The cap seals the back of a small air cylinder whose tube, 19.1 mm in the bore and 21.3 mm outside, is rolled onto it at assembly over a 16.5 × 1.5 mm O-ring. Measured inward from the tube's end, a 13 × 8 × 2 mm bumper ring on the cap must present its face at 8.0 mm, where it stops the piston; outside, on the axis, an M5 fitting with 4.5 mm of thread and a 7.4 mm gasket screws in. Air through this port should drive the piston at no more than about 150 mm/s while the air ahead of it leaves through a 0.6 mm hole in the front head, the joint must hold 198 N at 6.9 bar in coolant mist, and 8,000 caps are needed a year.

Everything here lies on one axis, so the cap is a pure turned part in 6061, made in two chuckings.

The spigot goes 6.8 mm into the tube. With the bumper seated 0.8 mm deep, its 2.0 mm thickness puts the face at the required 8.0 mm. Next to the shoulder is a groove 17.9 mm across and 1.5 mm wide with a sloping flank. The tube's end is rolled into it, which holds the cap without screws or a thicker tube wall. The O-ring groove is 16.7 mm across, so the 1.5 mm cord is squeezed into 1.2 mm.

The port is drilled 9.0 mm deep and threaded for 6.0 mm, more than the fitting needs. A 0.6 mm hole through the last 1.7 mm limits the piston's speed without a separate valve, but only together with the hole in the front head: with a free exhaust, an unloaded piston would run much faster. The speed itself is to be tested. The 20.6 mm body stays inside the tube's outside diameter.

The part in build123d (millimetres):

```python
"""Rear cap, with its port and restrictor on the z axis. The tube's end is at z = 61.0, and the tube lies towards -z."""

from build123d import *

M5, M5_PITCH = 5, 0.8
BORE = 19.1
TUBE_TO = 61.0
ROLL_DEPTH, ROLL_RAMP, ROLL_LIP = 0.6, 0.6, 1.5  # each tube end is rolled into a groove
CAP_D, CAP_BACK = 20.6, 65.7
EDGE = 0.6
LEAD_IN = 0.3
SPIGOT_D, SPIGOT_LENGTH = 19.05, 6.8
RING_GROOVE_D, RING_GROOVE_W, RING_AT = 16.7, 2.0, 4.3
PORT_DEPTH, PORT_THREAD = 9.0, 6.0  # rear port, M5 x 0.8 to ISO 16030
RESTRICTOR = 0.6  # with the front head's hole, meant to hold the piston to about 150 mm/s
BUMPER_D = 13
BUMPER_SEAT = 0.8
CAP_FRONT = TUBE_TO - SPIGOT_LENGTH
LOW = (Align.CENTER, Align.CENTER, Align.MIN)
HIGH = (Align.CENTER, Align.CENTER, Align.MAX)


def spigot_profile(shoulder, way):
    """(radius, z) from a cap's shoulder into the tube: the groove for the rolled end, the O-ring's groove, a lead-in."""
    r, roll, ring = SPIGOT_D / 2, BORE / 2 - ROLL_DEPTH, RING_GROOVE_D / 2
    near, far = RING_AT - RING_GROOVE_W / 2, RING_AT + RING_GROOVE_W / 2
    return [(radius, shoulder + way * along) for radius, along in (
        (roll, 0), (roll, ROLL_LIP), (r, ROLL_LIP + ROLL_RAMP), (r, near), (ring, near), (ring, far), (r, far),
        (r, SPIGOT_LENGTH - LEAD_IN), (r - LEAD_IN, SPIGOT_LENGTH))]


r = CAP_D / 2
with BuildPart() as cap:
    with BuildSketch(Plane.XZ):
        Polygon((0, CAP_FRONT), *spigot_profile(TUBE_TO, -1)[::-1], (r - EDGE, TUBE_TO), (r, TUBE_TO + EDGE),
                (r, CAP_BACK - LEAD_IN), (r - LEAD_IN, CAP_BACK), (0, CAP_BACK), align=None)
    revolve(axis=Axis.Z)
    with Locations((0, 0, CAP_FRONT)):
        Cylinder(BUMPER_D / 2, BUMPER_SEAT, align=LOW, mode=Mode.SUBTRACT)
    with Locations((0, 0, CAP_BACK)):
        Cylinder(M5 / 2, PORT_THREAD, align=HIGH, mode=Mode.SUBTRACT)
        Cylinder((M5 - M5_PITCH) / 2, PORT_DEPTH, align=HIGH, mode=Mode.SUBTRACT)
        Hole(RESTRICTOR / 2)

result = cap.part
```
